Job: the pin that joins a forked rod to an eye in a robot arm. Take the middle of the eye as zero, positive toward the locknut.

The fork's cheeks run from 33 to 75 mm on both sides. The cheek at the negative end is bored Ø76, the other Ø40. Between them, a stack of two bearing inner rings, a shim and two seal sleeves, all of bore 40, fills the 66 mm exactly and must be clamped tight. The nut is a KMK 7, M35 x 1.5, 9 mm thick, on the outer face at +75. The pin must be held from that same end while the nut is turned.

The rod normally carries a few kN; when the arm hits its stop, it reaches 84 kN. The eye swings through 130°. Dusty hall, indoors. 600 a year.

The bearings pass 42 kN each at about 14 mm from the middle, and the cheeks begin at 33. That bends the pin with 42 kN x 19 mm = 800 N m, or 127 MPa on Ø40. Heat-treated 42CrMo4 leaves room for the load to sit deeper in the cheeks.

The head fills the Ø76 bore and is 42 mm long, flush with the cheek. Its shoulder presses the stack against the opposite cheek, so the nut clamps the bearings without squeezing the fork together.

The journal is 0.02 mm under 40 so that the rings slide on. It tapers down to the thread, which helps it through the stack. Two Ø6 holes in the threaded end take a face spanner while the nut is tightened. Journal, thread and the fitting part of the head are turned in one chucking and run true to each other.

The part in build123d (millimetres):

```python
"""Fork pin."""

from collections import namedtuple
from math import acos, cos, radians, sin, tan
from build123d import *

FORK_GAP = 66
PIN_D = 40
METRIC = {3: (0.5, 5.5, 2.5, 3.4), 4: (0.7, 7, 3, 4.5), 5: (0.8, 8.5, 4, 5.5), 6: (1, 10, 5, 6.6), 8: (1.25, 13, 6, 9),
          10: (1.5, 16, 8, 11), 12: (1.75, 18, 10, 13.5), 16: (2, 24, 14, 17.5), 24: (3, 36, 19, 26)}
CUT = Mode.SUBTRACT


def polar(r, angle, centre=(0, 0)):
    return (centre[0] + r * cos(radians(angle)), centre[1] + r * sin(radians(angle)))


def bolt_circle(d, count, first=0, centre=(0, 0)):
    return [polar(d / 2, first + 360 * k / count, centre) for k in range(count)]


def grid(x, y):
    return [(a * x / 2, b * y / 2) for a, b in ((1, 1), (-1, 1), (-1, -1), (1, -1))]


def top(z, at=(0, 0)):
    """A face at height z that looks up."""
    return Plane((*at, z), (1, 0, 0), (0, 0, 1))


def outline(*corners):
    """A polygon; a corner (x, y, r) is rounded with radius r."""
    points, spans = [Vector(*c[:2]) for c in corners], []
    for k, corner in enumerate(corners):
        p = points[k]
        if len(corner) < 3:
            spans.append([p])
            continue
        a, b = (points[k - 1] - p).normalized(), (points[(k + 1) % len(points)] - p).normalized()
        half, r = acos(a.dot(b)) / 2, corner[2]
        spans.append([p + a * (r / tan(half)), p + (a + b).normalized() * (r / sin(half) - r), p + b * (r / tan(half))])
    return joined(spans)


def joined(spans):
    """The face inside corner points and three-point arcs, joined by straight lines."""
    edges = []
    for span, following in zip(spans, spans[1:] + spans[:1]):
        if len(span) == 3:
            edges.append(Edge.make_three_point_arc(*span))
        if (following[0] - span[-1]).length > 1e-6:
            edges.append(Edge.make_line(span[-1], following[0]))
    return Face(Wire(edges))


def turned(*profile, at=Plane.XY, arc=360):
    """A profile of corners (r, z) or (r, z, radius), revolved about the plane's normal."""
    return Solid.revolve(at.location * Plane.XZ.location * outline(*profile), arc, Axis(at.origin, at.z_dir))


def disc(d, z0, z1, at=Plane.XY):
    return Solid.make_cylinder(d / 2, z1 - z0, at.offset(z0))


def ring(d, bore, z0, z1, at=Plane.XY):
    return turned((bore / 2, z0), (d / 2, z0), (d / 2, z1), (bore / 2, z1), at=at)


def prism(face, z0, z1, at=Plane.XY):
    return Solid.extrude(at.offset(z0) * face, at.z_dir * (z1 - z0))


def lofted(faces):
    return Solid.make_loft([face.outer_wire() for face in faces])


Facing = namedtuple("Facing", "at d high island", defaults=(12, 0))  # a round face, cleared so high; an island stays
Bore = namedtuple("Bore", "at d depth lead", defaults=(1,))  # H7, with a lead-in chamfer
Groove = namedtuple("Groove", "at d start width")  # in a bore, so far below the face
Slot = namedtuple("Slot", "at length width depth corner", defaults=(10,))  # a pocket with round corners
ArcSlot = namedtuple("ArcSlot", "at r half width depth")  # round the origin, half degrees each side of x
Tapped = namedtuple("Tapped", "at points d depth pitch", defaults=(None,))
Drilled = namedtuple("Drilled", "at points d depth")
Reamed = namedtuple("Reamed", "at points d depth room", defaults=(2,))  # H7; the drill goes deeper by the room
REAM_STOCK, TAP_ROOM = 0.3, 2.5  # on the diameter; pitches under the tap
CAST_BREAK, BAR_BREAK = 1, 0.5  # toward a cast skin, which strays; on bar and section
Rim = namedtuple("Rim", "at d start sweep size", defaults=(0, -360, CAST_BREAK))  # clockwise round a boss, anticlockwise in a hole
Arris = namedtuple("Arris", "at corners size", defaults=(BAR_BREAK,))  # straight edges, clockwise round a face
Lip = namedtuple("Lip", "at length width corner size", defaults=(BAR_BREAK,))  # round an opening with round corners


def pitch_of(hole):
    return hole.pitch or METRIC[hole.d][0]


def drill_for(hole):
    """Diameter and full depth of the drill."""
    if isinstance(hole, Tapped):
        return round(hole.d - pitch_of(hole) + 0.01, 1), hole.depth + TAP_ROOM * pitch_of(hole)
    if isinstance(hole, Reamed):
        return hole.d - REAM_STOCK, hole.depth + hole.room
    return hole.d, hole.depth


def mouths(holes):
    return [holes.at.shift_origin(holes.at.from_local_coords(p)) for p in holes.points]


def broken_edge(at, outward, size):
    """The section that a chamfer takes off an edge, with some to spare for a cast skin."""
    return [(at - outward * (size + 2), 2), (at + outward * 0.7, 2), (at + outward * 0.7, -size - 0.7)]


def removed_by(cut):
    """The solids that a feature takes away."""
    if isinstance(cut, Rim):
        first = Plane(cut.at.location * Rot(0, 0, cut.start + min(cut.sweep, 0)))
        return [turned(*broken_edge(cut.d / 2, 1 if cut.sweep < 0 else -1, cut.size), at=first, arc=abs(cut.sweep))]
    if isinstance(cut, Arris):
        ends = [cut.at.from_local_coords(p) for p in cut.corners]
        return [prism(outline(*broken_edge(0, 1, cut.size)), -1, (b - a).length + 1, Plane(a, cut.at.z_dir.cross(b - a), b - a)) for a, b in zip(ends, ends[1:])]
    if isinstance(cut, Lip):
        return [lofted([cut.at.offset(grow - cut.size) * outline(*[(*p, cut.corner + grow) for p in grid(cut.length + 2 * grow, cut.width + 2 * grow)]) for grow in (-0.7, cut.size + 0.5)])]
    if isinstance(cut, Facing):
        return [ring(cut.d, cut.island, 0, cut.high, cut.at)]
    if isinstance(cut, Groove):
        return [disc(cut.d, -cut.start - cut.width, -cut.start, cut.at)]
    if isinstance(cut, Slot):
        return [prism(outline(*[(*p, cut.corner) for p in grid(cut.length, cut.width)]), -cut.depth, 0, cut.at)]
    if isinstance(cut, ArcSlot):
        spans = []
        for way in (1, -1):
            edge, end = way * cut.width / 2, way * cut.half
            spans += [[Vector(polar(cut.r + edge, angle)) for angle in (-end, 0, end)], [Vector(polar(edge, end + turn, polar(cut.r, end))) for turn in (0, 90, 180)]]
        return [prism(joined(spans), -cut.depth, 0, cut.at)]
    r = cut.d / 2
    if isinstance(cut, Bore):
        mouth = [(r, -cut.lead), (r + cut.lead, 0)] if cut.lead else [(r, 0)]
        return [turned((0, -cut.depth), (r, -cut.depth), *mouth, (0, 0), at=cut.at)]
    d, deep = drill_for(cut)
    step = [(d / 2, -cut.depth), (r, -cut.depth)] if d < cut.d else []
    point = 140 if isinstance(cut, Reamed) else 118
    return [turned((0, -deep - d / 2 / tan(radians(point / 2))), (d / 2, -deep), *step, (r, 0), (0, 0), at=at) for at in mouths(cut)]


def machine(cuts):
    """Takes the features off the part that is being built."""
    for cut in cuts.values():
        if not isinstance(cut, Tapped):
            add(removed_by(cut), mode=CUT, clean=False)
    threads = [solid for cut in cuts.values() if isinstance(cut, Tapped) for solid in removed_by(cut)]
    if threads:
        add(threads, mode=CUT, clean=False)


SLIP = 0.04
FORK_W = 150


def lathed(outside, inside=None):
    """Revolves the section between two contours (r, z), both listed from the bottom up; solid without an inner one."""
    inside = inside or [(0, outside[0][1]), (0, outside[-1][1])]
    revolve(Plane.XZ * outline(*outside, *inside[::-1]), Axis.Z)


def chamfered(d, z0, z1, c=1):
    """The contour of a plain diameter with both ends chamfered; a negative c suits a bore."""
    return [(d / 2 - c, z0), (d / 2, z0 + abs(c)), (d / 2, z1 - abs(c)), (d / 2 - c, z1)]


NUT_THREAD = 35
NUT_H = 9
JOURNAL = PIN_D - SLIP / 2  # g6 in the bearings
FORK_NUT = FORK_W / 2


def pin_contour(head_d, head_from, head_to, nut):
    """Head, journal, relief and the thread of the locknut."""
    r = NUT_THREAD / 2
    return chamfered(head_d, head_from, head_to, 0.5) + [(JOURNAL / 2, head_to), (JOURNAL / 2, nut - 10), (r, nut - 6), (r - 1.2, nut - 6),
                                                          (r - 1.2, nut - 2), (r, nut - 2), (r, nut + NUT_H + 1), (r - 1.2, nut + NUT_H + 2.2)]


def spanner_holes(nut):
    """A face spanner holds the pin while its locknut is tightened."""
    return {"spanner holes": Drilled(top(nut + NUT_H + 2.2), bolt_circle(20, 2), 6, 8)}


FORK_PIN = pin_contour(76 - SLIP, -FORK_W / 2, -FORK_GAP / 2, FORK_NUT)

with BuildPart() as pin:
    lathed(FORK_PIN)
    machine(spanner_holes(FORK_NUT))

result = pin.part
```
